Where a 16 mm charging cable leaves the connector's handle, this part closes the opening against rain and eases the cable's bend, outdoors from −25 to +40 °C. The handle is made of two shells that close round the part; their flat tail face is about 37 × 35 mm, with 2.8 mm walls, square to the cable. Inside, the shells carry a rib 2 mm thick with a 19.4 mm bore on the cable's axis, which it crosses 13.4 mm in from the tail face, leaning 28° from square; a clamp deeper in the handle takes the cable's pull, but the part must neither slide nor turn, and 20,000 are needed a year.

The collar has to seal on two things, the cable and the shells' rib, and both seals come from stretch or squeeze. That calls for a soft material, and TPE can be injection moulded.

- **Cable.** The bore tapers from 15.4 to 15.1 mm, so it is stretched over the 16 mm sheath along its whole length.
- **Rib.** A 2.2 mm groove leaves a neck 20 mm across. The cable swells it to about 20.5 mm, and the 19.4 mm bore of the rib squeezes it by about 0.55 mm a side. The groove leans 28° like the rib, so the collar can't turn.

The leaning groove reaches 20.8 mm into the handle at its far edge. The spigot is therefore 25 mm long, which keeps 4 mm of material behind the rib against a pull. A shoulder 27.5 mm across and 4 mm long stands in the handle's mouth.

Outside, the body shrinks from 33 to 24 mm square over 21 mm. Its wall halves on the way, so it yields more towards the free cable and the bend is less abrupt.

CAD program (build123d, mm):

```python
"""Tail collar."""

from math import copysign, radians, sqrt, tan
from build123d import *

DRAFT = 0.6
CABLE_D = 16
KNEE = 70
SPINE_R = 187
BEND = 28
KEY_X = 146
KEY_T = 2
NECK_D = 20
COLLAR_L = 21
COLLAR_BORE = CABLE_D - 0.6
SPIGOT_L = 25
FACE = Plane.YZ.location
TAIL = Pos(KNEE, 0, -SPINE_R) * Rot(0, BEND, 0) * Pos(0, 0, SPINE_R) * FACE
SUB = Mode.SUBTRACT


def level(z0, z1):
    return Plane((0, 0, z0), x_dir=(copysign(1, z1 - z0), 0, 0), z_dir=(0, 0, z1 - z0))


def peg(d, z0, z1, draft=DRAFT):
    """Round, d across at z0, drafted toward z1."""
    if not draft:
        return Solid.make_cylinder(d / 2, abs(z1 - z0), level(z0, z1))
    return Solid.make_cone(d / 2, d / 2 - abs(z1 - z0) * tan(radians(draft)), abs(z1 - z0), level(z0, z1))


def pad(w, h, r, z0, z1, draft=DRAFT):
    """Rectangular, w x h at z0, drafted toward z1."""
    with BuildPart() as p:
        with BuildSketch(level(z0, z1)):
            RectangleRounded(w, h, r) if r else Rectangle(w, h)
        extrude(amount=abs(z1 - z0), taper=draft)
    return p.part


def spine(x):
    return sqrt(SPINE_R ** 2 - max(x - KNEE, 0) ** 2) - SPINE_R


def collar_key(play=0, bore=NECK_D - 0.6):
    """The rib of the shells that keys the tail collar and squeezes its neck."""
    with BuildPart() as p:
        with Locations((KEY_X, 0, spine(KEY_X))):
            add([pad(KEY_T + play, 60, 0, 0, z) for z in (30, -30)])
        add(TAIL * peg(bore, -50, 20, 0), mode=SUB)
    return p.part


def collar_bore():
    """Stretches over the thinnest sheath."""
    return peg(COLLAR_BORE, -SPIGOT_L, COLLAR_L, 0.2)


with BuildPart() as p:
    for z, size, r in ((0, 33, 14), (COLLAR_L, 24, 11)):
        with BuildSketch(Plane.XY.offset(z)):
            RectangleRounded(size, size, r)
    loft()
    add([peg(27.5, 0, -4, 0), peg(NECK_D + 3.5, 0, -SPIGOT_L, 0)])  # the spigot's shoulder stands in the handle's mouth
    add(TAIL.inverse() * collar_key(0.2, NECK_D), mode=SUB)
    add(collar_bore(), mode=SUB)

result = p.part
```
